- Turns the encoder that reports a truck's steering angle to its safety system.
- Meshes with a ring gear: module 3, 105 teeth, 20° pressure angle, face 24, teeth thinned by 0.3 and hardened. Centre distance 189.
- Sits on the encoder's 10 mm shaft. From its end to a 14 mm shoulder the seat is 13.5 long, with a 3 × 3 × 10 key and an M4 thread in the end.
- The ring swings 90° each way. The pinion carries only the encoder's friction.
- Total play must stay under 0.3° at the ring, for the life of the truck.
- 200 a year; greased, indoors.

The centre distance settles the size: 189 − 157.5 = 31.5 mm pitch radius, so 21 teeth of module 3. The encoder makes five turns for one of the ring.

Play matters more than strength here. The pinion's teeth are thinned by 0.3, like the ring's, so they can't bind. Together that is 0.6 mm at the pitch line, or 0.22° at the ring. To keep it there the teeth are induction-hardened; soft ones would wear against the hard ring. C45 turns, hobs and hardens well.

The face is 14 mm, 0.5 longer than the shaft's seat. A washer and screw on the shaft's end therefore clamp the pinion against the shoulder and not the shaft's own end. It is also narrower than the ring's 24, so small height errors don't matter.

The bore is 10 mm with a keyway 3 wide and 1.4 deep. The body stays a plain disc.

The model, in CadQuery:

```python
"""Encoder pinion. Keyed, and clamped to the shaft's shoulder by a washer and an end screw."""

import math
import cadquery as cq

MODULE = 3
PINION_TEETH = 21
BACKLASH = 0.3
ENCODER_SHAFT, ENCODER_KEY, ENCODER_FACE = 10, (3, 10, 1.8, 1.4), 14


def sin(degrees):
    return math.sin(math.radians(degrees))


def cos(degrees):
    return math.cos(math.radians(degrees))


def polar(radius, degrees):
    return radius * cos(degrees), radius * sin(degrees)


def gear(teeth, width):
    """Involute teeth of 20 degrees; one tooth points along x."""
    pitch = MODULE * teeth / 2
    base, root, tip = pitch * cos(20), pitch - 1.25 * MODULE, pitch + MODULE
    involute = lambda r: math.tan(math.acos(base / r)) - math.acos(base / r)
    half = lambda r: math.degrees((math.pi * MODULE / 2 - BACKLASH) / (2 * pitch) + involute(pitch) - involute(max(r, base)))
    start = max(base, root)
    radii = [start + (tip - start) * k / 4 for k in range(5)]
    outline = cq.Workplane("XY").moveTo(*polar(root, -half(root)))
    for k in range(teeth):
        a, b = 360 * k / teeth, 360 * (k + 1) / teeth
        if start > root:
            outline = outline.lineTo(*polar(start, a - half(start)))
        outline = (
            outline.spline([polar(r, a - half(r)) for r in radii[1:]], includeCurrent=True)
            .threePointArc(polar(tip, a), polar(tip, a + half(tip)))
            .spline([polar(r, a + half(r)) for r in radii[-2::-1]], includeCurrent=True)
        )
        if start > root:
            outline = outline.lineTo(*polar(root, a + half(root)))
        outline = outline.threePointArc(polar(root, (a + b) / 2), polar(root, b - half(root)))
    return (
        outline.close()
        .extrude(width)
        .edges("|Z")
        .filter(lambda e: math.hypot(e.Center().x, e.Center().y) < root + 0.01)
        .fillet(0.45 * MODULE)
    )


bore = ENCODER_SHAFT
key = ENCODER_KEY
face = ENCODER_FACE

pinion = (
    gear(PINION_TEETH, face)
    .cut(cq.Workplane("XY").circle(bore / 2).extrude(face))
    .cut(cq.Workplane("XY").box(bore / 2 + key[3], key[0], face, centered=(False, True, False)))  # DIN 6885 keyway
)

result = pinion
```
